- Closes the upstream end of a level catch pan that hangs around a vibrating feeder bowl, and helps the bowl to carry it there.
- Datum: the bowl wall's outer face (x outward) and the pan's top surface (y up).
- Bowl wall: stainless, radius 145 mm; its lower edge is at y -26.3, and a rim band starts at y 71.7.
- Pan: stainless, 1.52 mm thick, with a straight end running outward from x 0.1 to 54.1.
- Fence along the pan's outer edge, 2 mm in from it: 2 mm thick, 25 mm high.
- Motion: bowl and pan twist ±0.15° at about 60 Hz, which gives some 75 m/s² here; as they twist they also rise and fall by ±0.17 mm, which gives some 24 m/s² upright.
- Contents: stray circuits of 0.5 g.
- Needed: 120 a year, one per bowl.

One flat plate can be both wall and bracket. It is laser cut from 1.52 mm stainless 304, the pan's own thickness, and welded to bowl and pan; there is nothing to bend.

Above the pan it closes the whole 54 mm width. At the outer edge it stands 27 mm high, 2 mm over the fence's top, so no gap is left at that corner.

Below the pan it is a gusset: 25 mm deep at the bowl and 4 mm at the outer edge, where the bending from the shaking pan has run out. It ends 1.3 mm above the wall's lower edge.

Toward the bowl the plate rises to 47 mm. With the gusset this gives a 72 mm seam on the wall, and the top stays about 25 mm under the rim band. Bare stainless needs no coating that devices could rub off.

The model, in CadQuery:

```python
"""Pan end."""

import cadquery as cq

SHEET = 1.52
FENCE = (2, 25)

result = (
    cq.Workplane("XY")
    .polyline([(0.1, -25), (54, -4), (54, FENCE[1] + 2), (22, 47), (0.1, 47)])
    .close()
    .extrude(SHEET)
)
```
